At the front end of a robot's arm a toothed belt turns round an idler wheel, and this piece holds the wheel and lets a fitter tension the belt. It sits on an aluminium bed 114 mm wide, with a channel 66 mm wide and 31 mm deep along its middle, in which wheel and belt run. Measured from the bed's end face, M5 threads lie 17 and 43 mm in, 45 mm either side of the centre line. The wheel hangs on an M10 stud, nominally 43 mm in, with the belt's middle 16 mm below the bed's top; the belt's two runs together pull with up to 1.7 kN along the bed. At least 6 mm of adjustment is wanted. A filter block 40 mm wide travels along the centre line, 12 mm above the bed's top. The shop needs 300 a year.

Only 12 mm are free under the passing filter block, so the plate must be thin and still hold a stud. I take C45 steel, 8 mm thick, milled from flat bar and blackened; 4 mm of air remain.

The belt pulls 20 mm below the plate's middle, which gives 1,700 x 20 = 34,000 N mm, or 34 N m. The plate is clamped to the bed on either side and bends only over the channel. Of those 66 mm the stud hole leaves 56, so the stress is 34,000 / (56 x 8² / 6) = 57 MPa, against a yield point of over 300 MPa for C45.

Four slots, 13 mm long for M5 screws, allow 7.5 mm of travel. To pull the wheel outward, a lip 8 mm thick hangs 18 mm down in front of the bed's end, with a gap of 5 mm at the nominal place. Two M6 set screws in the lip push against the bed. They stand 45 mm either side of the centre line, so the fitter can also square the wheel to the belt. The slotted screws then lock the setting.

CAD program (build123d, mm):

```python
"""Idler plate. The origin lies on the stud's axis, level with the bed's top; +X points inward along the bed, whose end face is nominally at x = -43."""

from build123d import *

def grid(us, vs):
    return [(u, v) for u in us for v in vs]


def both(a, about=0):
    return (about - a, about + a)


CLEAR = {3: 3.4, 4: 4.5, 5: 5.5, 6: 6.6, 8: 9, 10: 11}
BED_W = 114
FLANK_Y = 45
IDLER_T = 8
IDLER_BOLTS = grid((0, -26), both(FLANK_Y))
IDLER_LIP, JACK_Z = (-56, -48), -9
SUB = Mode.SUBTRACT
IN = (Align.CENTER, Align.CENTER, Align.MAX)


def spots(points, side, level):
    """Places on the face that looks toward side ("+Z", "-Y", ...) at that level; points give the other two coordinates."""
    k = "XYZ".index(side[1])
    normal = [(1 if side[0] == "+" else -1) * (i == k) for i in range(3)]
    return [Location(Plane((*p[:k], level, *p[k:]), z_dir=normal)) for p in points]


def block(x, y, z, mode=Mode.ADD):
    with Locations((sum(x) / 2, sum(y) / 2, sum(z) / 2)):
        Box(abs(x[1] - x[0]), abs(y[1] - y[0]), abs(z[1] - z[0]), mode=mode)


def holes(d, at, depth):
    with Locations(*at):
        Cylinder(d / 2, depth, align=IN, mode=SUB)


def slots(points, length, width, z, turn=0):
    with BuildSketch(Plane.XY.offset(z[0])) as sketch, Locations(*points):
        SlotOverall(length, width, rotation=turn)
    extrude(sketch.sketch, z[1] - z[0], mode=SUB)


with BuildPart() as plate:
    block((IDLER_LIP[0], 13), both(BED_W / 2), (0, IDLER_T))
    block(IDLER_LIP, both(BED_W / 2), (2 * JACK_Z, 0))
    holes(10, spots([(0, 0)], "+Z", IDLER_T), IDLER_T)
    slots(IDLER_BOLTS, 13, CLEAR[5], (0, IDLER_T))
    holes(6, spots(grid(both(FLANK_Y), [JACK_Z]), "-X", IDLER_LIP[0]), IDLER_LIP[1] - IDLER_LIP[0])  # jack screws

result = plate.part
```
